At the bottom of each fuse well, a contact meets the tip of the fuse link and carries 63 A down to the supply terminal. Take the fuse axis as datum. The link presses on the axis with 300 N. Behind the contact is a disc spring whose raised inner rim, 8.2 mm across, supports it. The terminal's screw stands 20.8 mm below the axis, in a steel cage 10.6 mm wide inside and 9.6 mm high. There the wire is clamped against the contact's rear face with 3.3 kN, in the same plane as the spring's rim. In front, 3.7 mm from that plane, is the parked screw tip, and a 1.5 mm comb pin must fit between. 600,000 are needed a year.

Since the spring's rim and the wire meet the same plane, the contact can be a flat blank with no bends. It is stamped from half-hard copper strip and tinned against oxide at the joints. A thickness of 2 mm leaves 1.7 mm before the screw tip for the comb pin.

Under the link it is 11 mm wide and runs 5.5 mm past the axis, so it covers the whole 8.2 mm rim of the spring. That section is 22 mm², or 2.9 A/mm². From 12.8 mm below the axis it narrows to 9.2 mm to enter the cage with 0.7 mm to spare on each side; 18.4 mm² there gives 3.4 A/mm². It ends 25.6 mm below the axis, level with the cage's outer edge, so the wire is backed over the cage's full height. The outer corners are rounded by 1 mm.

The model, in build123d:

```python
"""Foot contact. A flat strap from the floor of the well to the supply's cage

X across, Y up, Z forward from the face of the mounting rail; the origin is on the fuse's axis.
"""

from build123d import *

STRIP = 2
CORNER_R = 1
STRAP_W = 11
FOOT_ROOT = 12.8
TONGUE, TONGUE_W, TONGUE_END = 13.8, 9.2, 25.6  # TONGUE: its rear face, forward of the rail's face
UPWARD = (Align.CENTER, Align.MIN)

with BuildPart() as contact:
    with BuildSketch(Plane.XY.offset(TONGUE)) as flat:
        with Locations((0, -TONGUE_END)):
            Rectangle(TONGUE_W, TONGUE_END, align=UPWARD)
        with Locations((0, -FOOT_ROOT)):
            Rectangle(STRAP_W, FOOT_ROOT + STRAP_W / 2, align=UPWARD)
        fillet(flat.vertices().filter_by(lambda v: abs(v.Y + FOOT_ROOT) > 1), CORNER_R)
    extrude(amount=STRIP)

result = contact.part
```
